In a chair that folds sideways, four of these keep the side frames upright, so we need 200,000 a year. Each joins an upright to a sloping cross-frame leg and turns on both.

Open, its upper pivot is on the upright's axis, 422 mm above the floor. The lower one is 164.4 mm further in and 60.1 mm lower. Both are 6 mm rivets with parallel axes, and a 12 mm nylon washer separates the part from each tube.

The worst load comes when the sitter leans back. The cloth then pulls the upright inward with 250 N at 741 mm, while it turns about a pivot at 137. Assume that one link takes all of this. The chair is used in the rain and folded about 1,000 times.

Moments about the upright's lower pivot give the thrust: 250 × 604 / 285 = 530 N level, or 564 N along a link that slopes 20 degrees. It is compression, so buckling sets the thickness.

The pivots are √(164.4² + 60.1²) = 175 mm apart. A flat steel bar, 18 x 2.5, buckles sideways at about 1,580 N taken as pinned, 2.8 times the load. At 2 mm that would drop to about 810 N, too little for a bar that may get bent in use.

The 18 mm width leaves 5.9 mm of metal beside each 6.2 mm hole, more than two thicknesses, so the holes punch cleanly. The holes have 0.2 mm of play for turning. Fully round ends leave no corner to catch cloth or fingers.

It is S355, stamped flat in one thickness without bends, then tumbled and zinc plated.

The model, in OpenSCAD:

```openscad
// Link.

$fn = 96;

RIVET = 6;
HOLE_PLAY = 0.2;
HOLE = RIVET + HOLE_PLAY;
LINK_T = 2.5;
LINK = 175;
LINK_W = 18;

linear_extrude(LINK_T, center = true)
    difference() {
        hull()
            for (x = [0, LINK])
                translate([x, 0]) circle(d = LINK_W);
        for (x = [0, LINK])
            translate([x, 0]) circle(d = HOLE);
    }
```
